- Forms the second cheek of a cutter's head. It takes half the thrust, 81 kN, from two dowels and passes it to two bolts in the cylinder's tongue. It also backs the blade's guide rails.
- Coordinates: forward from the cylinder's shoulder, up from its axis.
- Bolts: 17.92 mm at (25, ±38).
- Dowels: 15.92 mm at (116, 54) and (90, -54), standing 13 mm into this part.
- Countersunk screws: M16, 30 mm heads, at (89, 54) and (227, 54); M10, 20 mm heads, at (71, -47) and (109, -47).
- Upper rail: from 63 to 254 forward, and from 28 to 70 high.
- The tongue runs into the cylinder's shoulder with a 3 mm radius, which this part must clear.
- The line's way in must stay open: forward of a wall that leans 32 degrees and starts at (108, -70), and below 28 high.
- At full stroke a 20 mm pin on the axis at 145 forward is drawn out sideways past this part.
- Sea water; 20 a year. A zinc anode on the cylinder wastes in place of the head.

Thrust goes from dowels to bolts, so the holes set the thickness. At 19 mm each dowel bears on 13 x 16 mm at 195 MPa, and each bolt on 18 x 19 mm at 119 MPa. The dowel holes are blind, leaving 4 mm of plate outside.

The outline follows the mouth. Behind it the plate is 140 mm high. Ahead, only a finger 42 mm high runs on above the throat to back the upper rail. A notch with its wall at 134 mm leaves 1 mm beside the pin, and a 12 mm radius eases the corner under the finger.

Countersinks sink the screw heads flush, so they don't snag a line.

Stainless 420 is plasma-cut and then milled all over, which removes the heated edge. By itself 420 pits in sea water, so the plate relies on the anode. Bolt and dowel holes are reamed in one set-up, because their spacing decides how the load is shared.

The part in build123d (millimetres):

```python
"""Side plate.

x runs rearward from the cylinder's shoulder, so places forward of it are negative. y runs up from the cylinder's axis,
and z outward from the face that lies on tongue and rails.
"""

from math import radians, tan
from build123d import *

LEAD_IN = 0.5
DRILL_POINT = 140
HEAD_HALF = 70  # side plate and rails reach so far above and below the axis
HEAD_REAR = -3
CHANNEL_HALF = 38
LIP_H = 10
LIP_EDGE = CHANNEL_HALF - LIP_H
MOUTH_X, MOUTH_LEAN = -108, 32  # foot of the mouth's rear wall, and its angle from upright
PLATE_T, FINGER_FRONT, FINGER_CHAMFER = 19, -254, 12
NOTCH_X, NOTCH_R = -134, 12
SHANK_D = 18
BIG_HOLE = 16.5
BIG_HEAD = 30
SMALL_HOLE = 10.5
SMALL_HEAD = 20
HEAD_RIM = 0.5
BOLT_X, BOLT_SPACING = -25, 76
SCREW_Y, SMALL_Y = 54, -47
BOLTS = [(BOLT_X, side * BOLT_SPACING / 2) for side in (1, -1)]
UPPER_SCREWS = [(-227, SCREW_Y), (-89, SCREW_Y)]
LOWER_SCREWS = [(-109, SMALL_Y), (-71, SMALL_Y)]
SHEAR_D = 16
SHEAR_IN_PLATE = 13
UPPER_SHEAR, LOWER_SHEAR = (-116, SCREW_Y), (-90, -SCREW_Y)
SHEAR_DOWELS = [UPPER_SHEAR, LOWER_SHEAR]
SHEAR_DRILL = SHEAR_D - 0.25
DOWEL_ROOM = 1  # under the free end


def point_length(d):
    """Length of a drill's point."""
    return d / 2 / tan(radians(DRILL_POINT / 2))


def mouth_y(x):
    """The height at which the mouth's leaning rear wall reaches x."""
    return (MOUTH_X - x) / tan(radians(MOUTH_LEAN)) - HEAD_HALF


def drilling(*steps, lead_in=LEAD_IN, pointed=True):
    """The room of a blind hole below z = 0: steps of (diameter, depth), a chamfered mouth and the drill's point."""
    mouth = steps[0][0] / 2
    section, top = [(0, 0), (mouth + lead_in, 0)], lead_in
    for d, depth in steps:
        section += [(d / 2, -top), (d / 2, -depth)]
        top = depth
    section.append((0, -top - point_length(steps[-1][0]) * pointed))
    with BuildPart() as hole:
        with BuildSketch(Plane.XZ):
            Polygon(*dict.fromkeys(section), align=None)
        revolve(axis=Axis.Z)
    return hole.part


def shear_hole(depth):
    return drilling((SHEAR_D, depth), (SHEAR_DRILL, depth + DOWEL_ROOM), pointed=False)


def corner_at(sketch, x, y):
    return sketch.vertices().sort_by_distance((x, y, 0))[0]


def side_plate_outline():
    with BuildSketch() as outline:
        Polygon((FINGER_FRONT, LIP_EDGE), (NOTCH_X, LIP_EDGE), (NOTCH_X, mouth_y(NOTCH_X)), (MOUTH_X, -HEAD_HALF),
                (HEAD_REAR, -HEAD_HALF), (HEAD_REAR, HEAD_HALF), (FINGER_FRONT, HEAD_HALF), align=None)
        fillet(corner_at(outline, NOTCH_X, LIP_EDGE), NOTCH_R)
        chamfer(corner_at(outline, FINGER_FRONT, HEAD_HALF), FINGER_CHAMFER)
    return outline.sketch


outline, shear_dowel = side_plate_outline(), shear_hole(SHEAR_IN_PLATE + DOWEL_ROOM)
with BuildPart() as plate:
    extrude(outline, amount=PLATE_T)
    with Locations((0, 0, PLATE_T)):
        with Locations(*UPPER_SCREWS):
            CounterSinkHole(BIG_HOLE / 2, BIG_HEAD / 2 + HEAD_RIM, counter_sink_angle=90)
        with Locations(*LOWER_SCREWS):
            CounterSinkHole(SMALL_HOLE / 2, SMALL_HEAD / 2 + HEAD_RIM, counter_sink_angle=90)
    with Locations(*[Pos(x, y, z) * Rot(turn, 0, 0) for x, y in BOLTS for z, turn in ((PLATE_T, 0), (0, 180))]):
        CounterSinkHole(SHANK_D / 2, SHANK_D / 2 + LEAD_IN, PLATE_T / 2, 90)
    with Locations(*[Pos(x, y) * Rot(180, 0, 0) for x, y in SHEAR_DOWELS]):
        add(shear_dowel, mode=Mode.SUBTRACT)

result = plate.part
```
